Design the tie that steadies a pump's exhaust condenser against its main body. The datum is the body's vertical axis, with height 0 at the top of the condenser's lid.

1. The lid is a 304L disc, 76 mm across, centred 166 mm from the axis. A neck of 28 mm diameter rises from its middle.
2. The body is a 304L cone with a 2 mm wall. Its outside radius is 88.5 mm at height 0 and grows by 0.325 mm per mm of height.
3. Cooling tubes circle the cone. One reaches up to 0.5 mm below height 0; the next begins 13 mm above it.
4. A hose pull on the condenser puts up to 125 N into the tie, in any horizontal direction.
5. It stays in place for life. 300 a year.

Between the two cooling tubes there is room from height 0 upward, exactly where the lid's top lies. A flat strip laid on the lid therefore reaches the cone without a bend. It is laser-cut from 2 mm 304L, which matches the cone's wall and welds to both neighbours.

The strip is 22 mm wide. Sideways, 125 N at the lid's centre, 77 mm from the cone, gives at most 9.6 Nm; with 2 × 22² / 6 = 161 mm³ that is 60 MPa. It overlaps the lid by 22 mm and stops 2 mm short of the neck.

The other end is an arc of 89.1 mm radius, the cone's size at the strip's upper face. The upper edge touches. The square-cut lower edge stands off by about 0.65 mm, which the weld bridges.

The model, in build123d:

```python
"""Strap. The origin lies on the lid's top at the strip's outer end, 150 mm from the body's axis; x points away from that axis."""

from math import atan2, cos, sin, sqrt, tan
from build123d import *

CUT = Mode.SUBTRACT
WALL = 2
BOILER_R = 77
BULGE_R = 126
FLARE_Z, BULGE_Z, CONE_BLEND = 256, 407, 60
CAN_Z = 139
CAN_H = 148
LID_T = 4
STRAP_W, STRAP_T, STRAP_END = 22, 2, 150
STRAP_Z = CAN_Z + CAN_H + LID_T


def shell_r(z, off=0):
    """Radius at height z (291 at the lid's top) of a face that stands off the shell's outside."""
    slope, out = atan2(BULGE_R - BOILER_R, BULGE_Z - FLARE_Z), WALL + off
    low, high = FLARE_Z - CONE_BLEND * tan(slope / 2), BULGE_Z + CONE_BLEND * tan(slope / 2)
    if z < low + (CONE_BLEND - out) * sin(slope):
        return BOILER_R - WALL + CONE_BLEND - sqrt((CONE_BLEND - out) ** 2 - max(z - low, 0) ** 2)
    if z > high - (CONE_BLEND + out) * sin(slope):
        return BULGE_R - WALL - CONE_BLEND + sqrt((CONE_BLEND + out) ** 2 - max(high - z, 0) ** 2)
    return BOILER_R - WALL + (z - FLARE_Z) * tan(slope) + out / cos(slope)


with BuildPart() as strap:
    with BuildSketch():
        Rectangle(STRAP_END, STRAP_W, align=(Align.MAX, Align.CENTER))
        with Locations((-STRAP_END, 0)):
            Circle(shell_r(STRAP_Z + STRAP_T), mode=CUT)
    extrude(amount=STRAP_T)

result = strap.part
```
